- On an eight-channel pipette, carries the ejector's push from the top of the head, down past it, to a plastic spacer that strips the tips. It pulls off downward by hand for soaking.
- Datum: the spacer's rim, 16 mm wide, z = 0; x along the tip row, y across.
- Spacer: eight tube tops at z = 0, 9 mm pitch, 6.3 mm across. Hooks at x = ±10.5 hold a plate 13 mm wide, with their undersides at z = 0.96.
- Tip holders, 4 mm thick, pass through on the tubes' axes; sleeves 7.9 mm wide start at z = 1.2.
- Head: 23 mm deep, from z = 16.2 up. Rails on both faces, 11.5 mm apart, guide from z = 50.7 to 57.1.
- Ejector support: ledges at z = 63.2 push down, outward from flats at y = ±13.05.
- Lock teeth, 3 mm wide with tops at z = 58.1, reach in to y = ±13.1.
- Travel 6 mm, up to 45 N in all.
- Ethanol, five autoclave cycles; 5,000 a year.

The push must pass on both sides of a 23 mm deep head and end in a thin plate under it, which suits one U of sheet. It is pierced, blanked and bent in a progressive die, from 304 stainless for the soaking and steam.

- **Sheet, 0.76 mm:** it leaves 0.2 mm under the spacer's hooks and 0.44 mm below the sleeves.
- **Strip, 70.4 x 13 mm:** its 4.6 mm holes clear the tip holders by 0.3 mm all round, and the steel round each hole bears on a tube top.
- **Legs:** three on each side join the strip, at the centre and about 24 mm either way, so it is held along the row. The U is 26.1 mm wide inside and clears the head's flat faces by 1.55 mm a side. The bends have a 5 mm inside radius.
- **Stems:** 11 mm wide, with 0.25 mm a side between the rails. Their ends take the ledges' push.
- **Windows:** 4.2 x 3.4 mm, with the top edge 0.3 mm above the tooth, so the locks can drop in.
- **Bending of the legs:** 22.5 N a side, 5.4 mm outside the spacer's rim, gives 6 × 22.5 × 5.4 / (14 × 0.76²) = 90 MPa over their 14 mm of width.

The part in FreeCAD (millimetres):

```python
"""Fork. Origin under its strip."""

import math

import FreeCAD as App
import Part
from FreeCAD import Vector

PITCH = 9  # SBS pitch of 96-well plates and tip racks
CHANNELS = [(k - 3.5) * PITCH for k in range(8)]
FORK_T, FORK_R, FORK_Y = 0.76, 5, 13.05  # sheet, bend radius and half width inside
FORK_H = 63.2
STEM_W = 11
STRIP_L = 70.4
STRIP_W = 13
STRIP_HOLE = 4.6
FORK_WINDOW = (4.2, 55, 58.4)  # width, bottom and top
# x, z and corner radius
FORK_SIDE = [
    (STEM_W / 2, FORK_H, 0.5),
    (STEM_W / 2, 44.2, 0.5),
    (31.3, 44.2, 1.5),
    (26, 0, 0),
    (22.3, 0, 0),
    (24.2, 33.2, 0.5),
    (4, 33.2, 0.5),
    (3.3, 0, 0),
]


def bore(x, y, d, z0, z1):
    return Part.makeCylinder(d / 2, z1 - z0, Vector(x, y, z0))


def rounded_face(corners):
    """Flat face from (point, corner radius) pairs."""
    arcs = []
    for i, (p, r) in enumerate(corners):
        u = (corners[i - 1][0] - p).normalize()
        v = (corners[(i + 1) % len(corners)][0] - p).normalize()
        half = u.getAngle(v) / 2
        t = r / math.tan(half)
        middle = p + (u + v).normalize() * (r / math.sin(half) - r)
        arcs.append((p + u * t, middle, p + v * t))
    edges = []
    for i, (start, middle, end) in enumerate(arcs):
        edges.append(Part.LineSegment(arcs[i - 1][2], start).toShape())
        if corners[i][1] > 0:
            edges.append(Part.Arc(start, middle, end).toShape())
    return Part.Face(Part.Wire(edges))


# Bent sheet, with arms that run past the top of the fork
outside = FORK_Y + FORK_T
arm_top = FORK_H + 1
section = [
    (-outside, arm_top, 0),
    (-outside, 0, FORK_R + FORK_T),
    (outside, 0, FORK_R + FORK_T),
    (outside, arm_top, 0),
    (FORK_Y, arm_top, 0),
    (FORK_Y, FORK_T, FORK_R),
    (-FORK_Y, FORK_T, FORK_R),
    (-FORK_Y, arm_top, 0),
]
sheet = rounded_face([(Vector(-40, y, z), r) for y, z, r in section]).extrude(Vector(80, 0, 0))

# Side view of the fork, with its window
side = rounded_face(
    [(Vector(x, -20, z), r) for x, z, r in FORK_SIDE[::-1]]
    + [(Vector(-x, -20, z), r) for x, z, r in FORK_SIDE]
).extrude(Vector(0, 40, 0))
w, z0, z1 = FORK_WINDOW
window = rounded_face(
    [(Vector(x, -20, z), 0.4) for x, z in [(-w / 2, z0), (w / 2, z0), (w / 2, z1), (-w / 2, z1)]]
).extrude(Vector(0, 40, 0))

# Strip
x, y = STRIP_L / 2, STRIP_W / 2
strip = rounded_face(
    [(Vector(*p), 3) for p in [(-x, -y, 0), (x, -y, 0), (x, y, 0), (-x, y, 0)]]
).extrude(Vector(0, 0, 2))

fork = sheet.common(side.cut(window).fuse(strip).removeSplitter())
fork = fork.cut([bore(x, 0, STRIP_HOLE, -1, 2) for x in CHANNELS])

result = fork.removeSplitter()
Part.show(result)
```
